Needed: 60 a year of the part that turns a hand shaft's half turn into lift.

Distances are from the shaft's axis.
- The part pushes on a flat, hardened steel face. With the lift down this face is 12.1 mm away and must not be touched.
- Over 190 degrees of turn it must push the face at least 5 mm further, passing its highest point 10 degrees before the end.
- It works in a slot 7 mm wide with round ends, reaching 20.4 mm to the side where the high point swings and 17.6 mm to the other.
- Opposite the flat face, nothing may stand out beyond 18.5 mm.
- Shaft: 6.31 mm, with a flat 5 mm long and 0.6 mm deep. With the lift down this faces 35 degrees from square to the pushed face, toward the slot's short side, and can be reached from there.
- Load 68 N, sliding, with a trace of grease.

A plain disc on an off-centre bore gives a smooth rise and can be turned and ground round, with no profile to cut.

Down, it should clear the face by 0.2 mm, so its short radius is 11.9 mm. The long radius may be 18.5 mm at most; I take 18.1 mm. That makes a 30 mm disc bored 3.1 mm off centre, and 6 mm of push. At 6 mm thick it has 0.5 mm free on each side in the slot.

The material is 440C, because the rim slides under load without much grease. At 68 N the contact stress is 0.418 x √(68 x 200,000 / (5.4 x 15)) = 171 MPa, low for a hardened rim.

Only half of the rim ever works. The 6-32 set screw thread lies in the other half, where it faces the shaft's flat, and its mouth stays off the sliding track. The thread is tapped while the steel is still annealed; then the whole cam is hardened and its rim ground. 440C hardens right through even in air, so a disc this small can't be reliably kept soft in one half.

The model, in CadQuery:

```python
"""Cam."""

import cadquery as cq

NO_6 = (3.5, 0.794, 2.7)  # 6-32 UNC
EDGE = 0.3
CAM_D, CAM_T, THROW = 30, 6, 3.1
SET_ANGLE = 35  # the set screw lies in the idle half of the cam
BORE_D = 6.35

set_screw = (
    cq.Workplane("XY")
    .circle(NO_6[0] / 2)
    .extrude(CAM_D / 2)
    .rotate((0, 0, 0), (0, 1, 0), 180 + SET_ANGLE)
)

cam = (
    cq.Workplane("XZ")
    .center(0, THROW)
    .circle(CAM_D / 2)
    .extrude(CAM_T / 2, both=True)
    .edges("%CIRCLE")
    .chamfer(EDGE)
    .faces("<Y")
    .workplane(origin=(0, 0, 0))
    .hole(BORE_D)
    .cut(set_screw)
)

result = cam
```
